The upper case of a kitchen cabinet stands on a steel flange at each end, with a sliding worktop close below. This part takes the case's screws from under the flange. There is one at each end, 600 a year.

Datum: x outward from the cabinet's centreline, y from the flange's middle, z = 0 at the flange's underside.
- Flange: flat from x = 448 to 511, 310 long, with 5.5 mm holes at x = 456, y = 0 and ±95.
- M4 x 25 screws come down through them and end at z = -3.2.
- A felt pad 16 wide, 290 long and 2 thick is glued beneath, centred on x = 478.
- The worktop passes at z = -7.5, and its rear edge may press up on the felt with 160 N.
- Once the worktop is in place, no spanner reaches here.
- Visible from in front; damp air.

Three loose nuts couldn't be held in a 7.5 mm gap above the worktop. One strip with three M4 threads can be slid in. Left lying on the worktop, it tips under the screws, as the felt is to one side; its threads then start 3.8 mm below the flange, and the screws reach only 3.2 mm. So a slip of wood 4 mm thick and 20 mm wide goes in beside the felt, under the threads. It holds them within 0.5 mm of the flange, the screws then find them from above, and the slip is drawn out.

I use 3 mm mild steel. That gives just over four turns of thread, the screws end about level with its underside, and with the felt on it 2.5 mm remains above the worktop. The threads lie at x = 456, only 8 mm from the inner edge, which leaves the rest of the 44 mm width for the felt. The worktop's upward push goes through felt and strip straight into the flange, so it doesn't bend the strip or load the threads.

The strip is as long as the flange, 310 mm, with 3 mm corner radii. It is cut flat, drilled and tapped, then nickel plated, as its front end is seen.

The model, in CadQuery:

```python
"""Hold-down strip. Tapped, it is the nut of the screws that hold the upper case.

Here z is measured from the floor under the cabinet; the flange's underside is at z = 805.
"""

import cadquery as cq

CASE_SCREW = (4, 25)
BRACKET_T = 3
BRACKET_L = 310
BRACKET_PITCH = 95
HOLD_W = 44
HOLD_X = 470
HOLD_SCREW_X = 456
CASE_Z = 808
BOARD = 18

tapped = True

part = (
    cq.Workplane("XY", origin=(HOLD_X, 0, CASE_Z - 2 * BRACKET_T))
    .box(HOLD_W, BRACKET_L, BRACKET_T, centered=(True, True, False))
    .edges("|Z")
    .fillet(3)
)

if tapped:
    d, depth = CASE_SCREW
    screws = (
        cq.Workplane("XY", origin=(HOLD_SCREW_X, 0, CASE_Z + BOARD))
        .rarray(1, BRACKET_PITCH, 1, 3)
        .circle(d / 2)
        .extrude(-depth)
    )
    part = part.cut(screws)

result = part
```
